A robot joint needs a fixed passage for its wires through a hollow motor shaft that spins round it at about 2,000 rpm. Measured from the passage's output end, it sits fast in a 13.7 mm H7 bore over the first 12 mm and turns slowly with that flange. A shaft seal for 14 mm runs on it from 15 to 20 mm, and a 14 mm polymer bush in the shaft steadies it from 114 to 130. An encoder ring with a 13.7 mm bore is fixed on the last 4 mm, ending at 135.5. Between seal and bush the shaft's bore narrows to 15 mm. The wires need 11 mm clear inside nylon edge guards 0.5 mm thick, and there is gear grease at the seal. We need 6,000 a year.

The wires and their guards ask for a 12 mm bore, and the bush allows 14 outside, so the wall is just under 1 mm. At that thickness, with a seal lip and a bush rubbing on it, I choose 304 stainless, turned, ground and then case-hardened. It needs no coating that could wear through, but plain 304 is too soft for the seal. At 2,000 rpm the lip runs at about 1.5 m/s, for which seal makers ask for about 45 HRC; 304 has about 200 HV, which is under 20 HRC, and can't be quenched. The lip would wear a groove and let grease past. So the ground tube is case-hardened by low-temperature carburising, about 0.02 mm deep, which keeps its size. That gives the surface over 700 HV, where 45 HRC is about 450.

The outside has three diameters. The first 12 mm are 13.74, for 0.04 of press in the flange. The long middle is 13.9, which lets the bush slide on without scoring it and leaves 0.55 mm a side in the shaft's narrow bore. The last 4 mm drop to 13.64, so the encoder ring goes on freely and can be clamped. Both ends of the bore are chamfered for the guards.

The seal has to go on unharmed. Its lip, about 13 mm across when free, meets an end with only a 0.2 mm chamfer, and then a rise of 0.13 mm a side up to the middle, which could cut it if it were a sharp step. So that rise is a smooth taper 0.5 mm long, from 131 to 131.5; the encoder ring stops on it, about 0.1 mm nearer the output end than at a step. At assembly a smooth plug in the tube's end, tapered from 11 to 13.6 mm, leads the lip on.

CAD program (CadQuery, mm):

```python
"""Large wire tube."""

import math
import cadquery as cq

LEAD = 0.5  # length of the taper that leads the seal's lip up to the tube's middle
EDGE = 0.3  # broken edge
TUBE_PRESS = 0.02
TRACK = 0.05  # a side: the tube's middle lies under the 14 mm of seal and bush
BOND = 0.03  # a side: play under the encoder ring, which is clamped
DECK_HIGH = 10
WIRE_TUBE, WIRE_BORE, WIRE_SEAT, WIRE_GRIP = 14, 12, 13.7, 12
TUBE_BOSS_HIGH = 6
MAGNET_Z = 29
MAGNET_SEAT = 4


class Large:
    """A joint module. Its origin is where barrel and side port cross; z runs toward the lid, x toward the port."""
    out = 89.5  # to the output face
    plate = 5  # bright rim of the output flange
    gap = 8  # room for the seam bolts' heads
    # Strain wave gear
    gear_wide = 42
    carrier = 5
    # Motor, shaft and brake
    stack = 25
    winding = 6.5

    # Stations along z, from the output to the lid
    gear_face = plate + gap / 2 - out
    gear_back = gear_face + gear_wide
    seat = gear_back + carrier
    stack_start = seat + 2 + winding
    stack_end = stack_start + stack
    roof = stack_end + winding + 1
    deck = roof + DECK_HIGH


def chamfered(points):
    """A run of (r, z) corners; a third number chamfers that corner."""
    out = []
    for k, p in enumerate(points):
        if len(p) == 2:
            out.append(p)
            continue
        for q in (points[k - 1], points[(k + 1) % len(points)]):
            share = p[2] / math.dist(p[:2], q[:2])
            out.append((p[0] + (q[0] - p[0]) * share, p[1] + (q[1] - p[1]) * share))
    return out


def wire_tube_start(s):
    return s.gear_face + 1.5 + TUBE_BOSS_HIGH - WIRE_GRIP


def wire_tube_contours(s):
    long = s.deck + MAGNET_Z + MAGNET_SEAT - wire_tube_start(s)
    pressed, track, seat = WIRE_SEAT / 2 + TUBE_PRESS, WIRE_TUBE / 2 - TRACK, WIRE_SEAT / 2 - BOND
    outer = [(pressed, 0, 0.2), (pressed, WIRE_GRIP), (track, WIRE_GRIP), (track, long - MAGNET_SEAT - LEAD), (seat, long - MAGNET_SEAT), (seat, long, 0.2)]
    return outer, [(WIRE_BORE / 2, 0, EDGE), (WIRE_BORE / 2, long, EDGE)]


def wire_tube(s):
    """304 stainless, ground, then case-hardened by low-temperature carburising, about 0.02 deep, for the seal's lip."""
    outer, inner = wire_tube_contours(s)
    return (
        cq.Workplane("XZ")
        .polyline(chamfered([*outer, *inner[::-1]]))
        .close()
        .revolve(360, (0, 0, 0), (0, 1, 0))
    )


result = wire_tube(Large)
```
